A ram extruder lays strands of wet, gritty clay to build blocks. The mouthpiece wears and gets blocked, so users change it themselves.

- It lays a 6 mm strand at up to 4.8 cm³/s.
- It fits the extruder's aluminium end cap, which has a flat face 28 across, an M16 x 2 thread 24 deep in it, and a 14 mm bore behind.
- Clay pressure: 11 bar at work, 16 bar if the ram stalls.
- The tip works close above the fresh layer and beside finished walls, so it should be slim.
- It is washed in water after use.
- Number: 1,500 a year.

Wet clay and washing call for stainless steel. Grade 303 turns freely, and the whole part comes off the lathe: outside, bore, thread and flats. It is passivated afterwards.

A straight 6 mm bore runs through all 38 mm. At 4.8 cm³/s the clay leaves at 4,800 / 28.3 = 170 mm/s.

The M16 shank is 20 long, 16 of it threaded, and stays short of the socket's end, so the 21 mm shoulder closes on the cap's face. A relief groove, 13 across and 4 wide, lets the thread run up to that shoulder and leaves 3.5 mm of wall. The load is small: at 16 bar the clay pushes on a 16 mm circle with 1.6 x 201 = 322 N.

Outside the cap only 18 mm stand out. They taper from 21 to 9 at the tip, which leaves a rim 1.5 wide round the strand and room beside a wall. By hand it can be tightened on the shoulder, but a smooth, wet cone would give too little hold to free a thread that clay has jammed, and users couldn't count on changing it. So it has two flats 14 across for a spanner, milled on the lathe with a driven tool. They start 2 mm below the cap's face and run out of the cone 9 mm further down, leave 4 mm of wall beside the bore, and make the tip no wider.

The part in CadQuery (millimetres):

```python
"""Nozzle, tip down. The end cap's face, on which its shoulder closes, lies at z = -553."""

import cadquery as cq

LEAD_IN = 0.3
NOZZLE_TIP, NOZZLE_SEAT, NOZZLE_THREAD = -571, -553, (16, 20)
NOZZLE_END = NOZZLE_SEAT + NOZZLE_THREAD[1]
TIP_D, SHOULDER_D, BORE_D = 9, 21, 6
GROOVE_D, GROOVE_END = 13, NOZZLE_SEAT + 4
NOZZLE_FLATS, FLATS_TOP = 14, NOZZLE_SEAT - 2  # two flats for a spanner: the size across them, and where they start; they run out of the cone

profile = [
    (BORE_D / 2, NOZZLE_TIP),
    (TIP_D / 2, NOZZLE_TIP),
    (SHOULDER_D / 2, FLATS_TOP),
    (SHOULDER_D / 2, NOZZLE_SEAT - LEAD_IN),
    (SHOULDER_D / 2 - LEAD_IN, NOZZLE_SEAT),
    (GROOVE_D / 2, NOZZLE_SEAT),
    (GROOVE_D / 2, GROOVE_END),
    (NOZZLE_THREAD[0] / 2, GROOVE_END),
    (NOZZLE_THREAD[0] / 2, NOZZLE_END - LEAD_IN),
    (NOZZLE_THREAD[0] / 2 - LEAD_IN, NOZZLE_END),
    (BORE_D / 2, NOZZLE_END),
]
piece = cq.Workplane("XZ").polyline(profile).close().revolve(360, (0, 0, 0), (0, 1, 0))

flats = (
    cq.Workplane("XY", origin=(0, 0, NOZZLE_TIP))
    .pushPoints([(0, s * (NOZZLE_FLATS / 2 + 2)) for s in (1, -1)])
    .rect(22, 4)
    .extrude(FLATS_TOP - NOZZLE_TIP)
)

result = piece.cut(flats)
```
